The robot's front end needs a bumper that takes a 3 kN wall blow into the tray behind it and houses a lamp. Only 150 are needed a year, with no budget for a mould.

Datum: the tray's underside, on the centreline at mid-wheelbase; y is forwards.

- Tray: 3 mm thick, edges at x = ±41 up to y = 203, then tapering to ±28 at its front edge, y = 217. M3 screws come up through it at (±36, 197) and (±22, 208.5).
- Tyres: 130 × 49 mm. They steer about (±89, 140), 36 to 38 mm outboard of it, up to 58° toe-in. Their axles lie 23 to 7 mm below the datum.
- Lamp: 16 mm body, 23 mm deep, on the centreline 23.5 mm up. Its nut and lead are reached from behind.
- A sensor, 51 mm wide, stands at y = 173 to 198 and looks out above 52 mm.

The front may reach y = 250. Indoor use.

A hollow shell with curved tyre clearances would need a costly mould, so it is sintered from PA12 powder.

The screws should not carry the whole blow. The shell's floor is therefore solid and 3 mm thick, level with the tray, and fits round the tray's edge with a 0.4 mm gap. In a collision the screw bosses give until the gap closes, and then the floor pushes on the tray: 3000/(50 × 3) = 20 MPa over the front edge, which PA12 can bear. The hit itself still needs a test, as the shell is stiff.

Elsewhere the wall is 2.5 mm. The bumper is 110 mm wide, 46 mm high and ends at y = 225. Under each cheek a well is cut 3 mm outside the tyre's place at full toe-in and highest axle. The cheek's heel is cut back there, so that no thin edge is printed.

Four 9 mm bosses take threaded inserts for the tray screws. A 66 × 31 mm window at the back gives access to the lamp.

The part in build123d (millimetres):

```python
"""Front bumper."""

import math
from typing import NamedTuple
from build123d import *

KINGPIN_X, AXLE_Y, AXLE_Z = 89, 140, 65
SPIN = math.degrees(math.atan2(AXLE_Y, KINGPIN_X))  # the toe-in at which it turns on the spot without slip
STEER_RANGE = (-30, math.ceil(SPIN))  # toe-out, toe-in
LINK_L = 32
DROOP = 20
LINK_SWING = 29
LINK_DX, LINK_DZ = LINK_L * math.cos(math.radians(DROOP)), LINK_L * math.sin(math.radians(DROOP))
INNER_OUT = -26
OUTER_OUT = INNER_OUT + LINK_DX
STROKE = (LINK_DZ + LINK_L * math.sin(math.radians(LINK_SWING - DROOP))) / 2
DOWN, UP = (0, 0, -1), (0, 0, 1)


class Bore(NamedTuple):
    at: tuple
    along: tuple
    d: float
    depth: float
    sink: float = 0
    tap: float = 0
    thread: float = 0
    ream: bool = False
    blind: bool = False


def pair(x, y):
    return [(x, y), (-x, y)]


def both_sides(half):
    """An outline from its right half."""
    return half + [(-x, y) for x, y in reversed(half)]


PLATE_Z, PLATE_T = 50, 3  # lower plate
BEAM_Z = PLATE_Z + PLATE_T
RISER_H = 35
TRAY_T = 3
TRAY_Z = BEAM_Z + RISER_H
TRAY_HALF = [(50, 54), (62, 60), (62, 102), (46, 110), (46, 132), (41, 137), (41, 203), (28, 217)]
BUMPER_SCREWS = pair(36, 197) + pair(22, 208.5)
FRAME_T = 6
MOUNT_OUT = OUTER_OUT + FRAME_T / 2
TYRE_MIDDLE = 29  # from the mount's inner face
TYRE_R = AXLE_Z
TREAD_LINE = [(TYRE_R, 5), (63, 24.5), (48, 24.5)]  # radius and half width at crown, shoulder and sidewall
SHOULDER_R = 11
BUMPER_H, BUMPER_WALL, BUMPER_TAPER, BUMPER_Y, BUMPER_R = 46, 2.5, 3, 225, 2.5
BUMPER_OUTSIDE, BUMPER_SCOOP = [(38.5, BUMPER_Y), (55, 207), (55, 180)], [(45, 180), (23, 203)]
BUMPER_WINDOW, BUMPER_BOSS, INSERT_HOLE = (66, 31), (9, 7), (4, 5.5)
WINDOW_START, JAMB_Y, JAMB_DEPTH = BUMPER_SCOOP[1][1] + 2 * BUMPER_WALL, 192.5, 12  # the window's jambs stand square to the scoop's slanted walls
WELL_GAP = 3  # a well under each cheek clears the tyre at full toe-in and full bump
CHEEK_Y, CHEEK_TRIM, LIP_END = BUMPER_SCOOP[0][1], (5, 22), 195  # the cheek's heel (depth, height) and the lip round the tray stop short of a well, on a land of 2 or more
PANEL_Z = 23.5
BUTTON_D = 16
BATTERY = (62, 86, 40)
BATTERY_Y = 151
BATTERY_BACK = BATTERY_Y + BATTERY[1] / 2
BATTERY_PLAY = 0.3
STOP_W = 32


def cutter(b):
    """The room that a hole takes, hanging from z = 0."""
    r, top = b.d / 2, (b.tap or b.d) / 2
    mouth = [(b.sink / 2, 0), (top, top - b.sink / 2)] if b.sink else [(top, 0)]
    thread = [(top, -b.thread)] + [(r, -b.thread)] * (b.thread < b.depth) if b.tap else []
    floor = [(r, -b.depth)] * (b.thread < b.depth) + [(0, -b.depth - b.blind * r / math.tan(math.radians(59)))]
    return Solid.revolve(Face(Wire.make_polygon([(x, 0, z) for x, z in [(0, 0), *mouth, *thread, *floor]])), 360, Axis.Z)


def drill(bores):
    """Cuts holes into the part in hand."""
    add([facing(b.at, -Vector(b.along)) * cutter(b) for b in bores], mode=Mode.SUBTRACT)


def facing(at, z_dir, x_dir=None):
    return Plane(at, x_dir=x_dir, z_dir=z_dir).location


def rod(d, low, high, mode=Mode.ADD):
    with Locations((0, 0, low)):
        Cylinder(d / 2, high - low, align=(Align.CENTER, Align.CENTER, Align.MIN), mode=mode)


def block(length, width, low, high, at=(0, 0), mode=Mode.ADD):
    with Locations((*at, low)):
        Box(length, width, high - low, align=(Align.CENTER, Align.CENTER, Align.MIN), mode=mode)


def polygon(points, radius=0, plane=Plane.XY):
    """A face with straight sides; radius rounds all corners, or each its own."""
    turn = sum(a[0] * b[1] - b[0] * a[1] for a, b in zip(points, points[1:] + points[:1]))
    with BuildSketch(plane) as face:
        Polygon(*(points if turn > 0 else points[::-1]), align=None)
        for point, r in zip(points, radius if isinstance(radius, list) else [radius] * len(points)):
            if r:
                fillet(face.vertices().sort_by_distance((*point, 0))[0], r)
    return face.sketch


def bumper_section(z, wall=0):
    draft = BUMPER_TAPER * (1 - z / BUMPER_H)
    half = [(x - draft, y) for x, y in BUMPER_OUTSIDE] + BUMPER_SCOOP
    radii = [BUMPER_R, BUMPER_R, 4, 6, 10]
    with BuildSketch(Plane.XY.offset(z)) as section:
        add(polygon(both_sides(half), radii + radii[::-1] if not wall else 0))
        if wall:
            offset(amount=-wall, kind=Kind.INTERSECTION)
    return section.sketch


def wheel_wells(gap):
    """The room that both tyres take at full toe-in and full bump, and a gap round it."""
    (crown, crown_half), (shoulder, half), _ = TREAD_LINE
    with BuildPart() as tyre:
        revolve(polygon([(0, -half - gap), (shoulder + gap, -half - gap), (crown + gap, -crown_half), (crown + gap, half), (0, half)], [0, SHOULDER_R + gap, 0, 0, 0], Plane.XZ), Axis.Z)
    well = Pos(KINGPIN_X, AXLE_Y, AXLE_Z + 2 * STROKE - TRAY_Z) * Rot(0, 0, STEER_RANGE[1]) * facing((MOUNT_OUT + TYRE_MIDDLE, 0, 0), (1, 0, 0), DOWN) * tyre.part
    return [well, well.mirror(Plane.YZ)]


panel_holes = [(0, BUTTON_D)]
sill = False

boss_top = TRAY_T + BUMPER_BOSS[1]
with BuildPart() as hollow:
    loft([bumper_section(TRAY_T, BUMPER_WALL), bumper_section(BUMPER_H - BUMPER_WALL, BUMPER_WALL)], ruled=True)
    add(wheel_wells(WELL_GAP + BUMPER_WALL), mode=Mode.SUBTRACT)
with BuildPart() as shell:
    loft([bumper_section(0), bumper_section(BUMPER_H)], ruled=True)
    chamfer(shell.faces().sort_by(Axis.Z)[-1].edges(), 0.5)
    add(wheel_wells(WELL_GAP), mode=Mode.SUBTRACT)
    add(hollow.part, mode=Mode.SUBTRACT)  # its floor leads a knock into the tray's edge
    with BuildSketch(Plane.XZ.offset(-WINDOW_START)) as window:
        with Locations((0, boss_top + BUMPER_WINDOW[1] / 2)):
            RectangleRounded(*BUMPER_WINDOW, 4)
    extrude(amount=20, mode=Mode.SUBTRACT)
    for side in (1, -1):
        extrude(Pos(0, JAMB_Y - WINDOW_START) * window.sketch, JAMB_DEPTH, dir=Vector(side, 1).normalized(), mode=Mode.SUBTRACT)
    with Locations(*BUMPER_SCREWS):
        rod(BUMPER_BOSS[0], TRAY_T, boss_top)
    if sill:
        near, far = BATTERY_BACK + BATTERY_PLAY, BUMPER_SCOOP[1][1] + BUMPER_WALL
        block(STOP_W, BUMPER_WALL, TRAY_T, boss_top + 3, (0, near + BUMPER_WALL / 2))
        block(STOP_W, far - near, boss_top - BUMPER_WALL, boss_top, (0, (near + far) / 2))
    extrude(offset(polygon(both_sides(TRAY_HALF), 3), 0.4), TRAY_T, mode=Mode.SUBTRACT)
    heel = [(CHEEK_Y, 0), (LIP_END, 0), (LIP_END, TRAY_T), (CHEEK_Y + CHEEK_TRIM[0], TRAY_T), (CHEEK_Y, CHEEK_TRIM[1])]
    extrude(polygon(heel, plane=Plane.YZ), BUMPER_OUTSIDE[-1][0], both=True, mode=Mode.SUBTRACT)
    drill([Bore((x, y, TRAY_T), UP, *INSERT_HOLE) for x, y in BUMPER_SCREWS])
    drill([Bore((x, BUMPER_Y, PANEL_Z), (0, -1, 0), d + 0.3, BUMPER_WALL) for x, d in panel_holes])

result = shell.part
```
